A prosthetic thumb needs an end that grips. Take the end face of the stiff thumb piece as z = 0, with y to the gripping side and y = 0 on the thumb's centreline.

1. The end face is a rounded section 11.8 mm wide, from y -6.2 to 3.9. The joint should look continuous.
2. A peg stands on it at y -1.2, leaning 8° to the back. It tapers from about 4 mm to 3 mm and ends at z 10.
3. The thumb should end between z 14 and z 18 to meet the index finger.
4. It presses against the index fingertip with 11 N, and must hold small smooth objects.
5. It is worn under a glove, with skin grease and sweat about.
6. It stays on for good, but a worn one can be cut off and renewed.
7. 500 a year.

Grip on small smooth objects asks for a soft surface with high friction, and skin grease rules out natural rubber. I mould the tip in solid NBR.

It begins with exactly the section of the end face and is 16.2 mm long. The gripping side stays nearly flat for the first 8 mm or so, which gives the index finger a surface to press on. Then it rolls back to a rounded end near the thumb's back. The back has a short ramp and a slightly crowned nail.

A tapered socket follows the peg with 0.1 mm more in diameter, for glue. It is about 1 mm deeper than the peg, so the tip seats on the end face and not on the peg's end. About 2 mm of rubber remains over the socket's end at its thinnest, so a pinch near the very tip doesn't bear on the hard peg. The taper also lets the core leave the mould.

The part in build123d (millimetres):

```python
"""Thumb tip. The end face lies at z = 25 here, so every z is 25 mm more than in the brief."""

import math
from build123d import *

PEG_D = 4
PEG_LONG = 11
THUMB_SEAM = 10.3
THUMB_TOP = 25
THUMB_ROWS = [(THUMB_SEAM, 7.2, -7, 6.2, 3.2), (15.2, 6.7, -6.7, 5.2, 3.1), (20.1, 6.3, -6.4, 4.4, 3), (THUMB_TOP, 5.9, -6.2, 3.9, 2.8)]
THUMB_TIP_ROWS = [THUMB_ROWS[-1], (28, 5.8, -6.15, 3.75, 2.9), (31, 5.65, -6.15, 3.5, 3), (33.5, 5.45, -6.35, 3.15, 3), (35.6, 5.15, -6.6, 2.4, 3), (37.4, 4.7, -6.8, 0.4, 2.85), (39, 4, -6.8, -1.6, 2.6),
                  (40.2, 3.1, -6.6, -3.2, 2.35), (41, 2, -6.2, -4.3, 2.1), (41.2, 0.9, -5.7, -4.8, 2)]
THUMB_NAIL, NAIL_AXIS = [(-7.4, 26.2), (-5.3, 29.4, 2.5), (-6.8, 42)], 7  # the ramp and the nail on the tip's back, and the y about which they are crowned
THUMB_PEG_Y = -1.2
THUMB_PEG_BEND = -8
CUT = Mode.SUBTRACT


def polar(r, angle):
    return r * math.cos(math.radians(angle)), r * math.sin(math.radians(angle))


def outline(points):
    """A sketch through (u, v) or (u, v, corner radius)."""
    with BuildSketch() as sketch:
        turn = sum(a[0] * b[1] - a[1] * b[0] for a, b in zip(points, [*points[1:], points[0]]))
        Polygon(*[p[:2] for p in (points if turn > 0 else points[::-1])], align=None)
        for u, v, r in (p for p in points if len(p) > 2 and p[2]):
            fillet(sketch.vertices().sort_by_distance((u, v, 0))[0], r)
    return sketch.sketch


def turned(profile, mode=Mode.ADD, at=Location()):
    """Revolves (r, z) about Z."""
    return add(Solid.revolve((Plane.XZ * outline(profile)).face(), 360, Axis.Z).moved(at), mode=mode)


def peg(at, along, d, long, end=None):
    """A round or, with another diameter at its end, tapered pin."""
    plane = Plane(at, z_dir=along)
    return Solid.make_cone(d / 2, end / 2, long, plane) if end else Solid.make_cylinder(d / 2, long, plane)


def sleeve(rows):
    """A smooth solid through rows of z, half width, back, palm and fullness (2 is an ellipse)."""
    sections = []
    for z, half, y0, y1, n in rows:
        rays = [polar(1, 15 * k) for k in range(24)]
        reach = [(abs(c) ** n + abs(s) ** n) ** (-1 / n) for c, s in rays]
        points = [Vector(half * c * r, (y0 + y1) / 2 + (y1 - y0) / 2 * s * r, z) for (c, s), r in zip(rays, reach)]
        sections.append(Wire([Edge.make_spline(points, periodic=True, parameters=list(range(25)))]))
    return Solid.make_loft(sections)


def eased(rows):
    """Twice as many rows, with the corners of their run cut off."""
    mix = lambda a, b, t: tuple(p + (q - p) * t for p, q in zip(a, b))
    return [rows[0], *(mix(a, b, t) for a, b in zip(rows, rows[1:]) for t in (0.25, 0.75)), rows[-1]]


def tip_peg(y, z, bend, play=0.0):
    """The peg on which a rubber tip is glued."""
    way = Vector(0, *polar(1, bend)[::-1])
    return peg(Vector(0, y, z) - way * 1.5, way, PEG_D + play, PEG_LONG + 1.5 + play, PEG_D - 1 + play)


def thumb_tip_body():
    with BuildPart() as body:
        add(sleeve(eased(THUMB_TIP_ROWS)))
        turned([*((NAIL_AXIS - y, *rest) for y, *rest in THUMB_NAIL), (20, THUMB_NAIL[-1][1]), (20, THUMB_NAIL[0][1])], CUT, Pos(0, NAIL_AXIS))
    return body.part


with BuildPart() as tip:
    add(thumb_tip_body())
    add(tip_peg(THUMB_PEG_Y, THUMB_TOP, THUMB_PEG_BEND, 0.1), mode=CUT)

result = tip.part
```
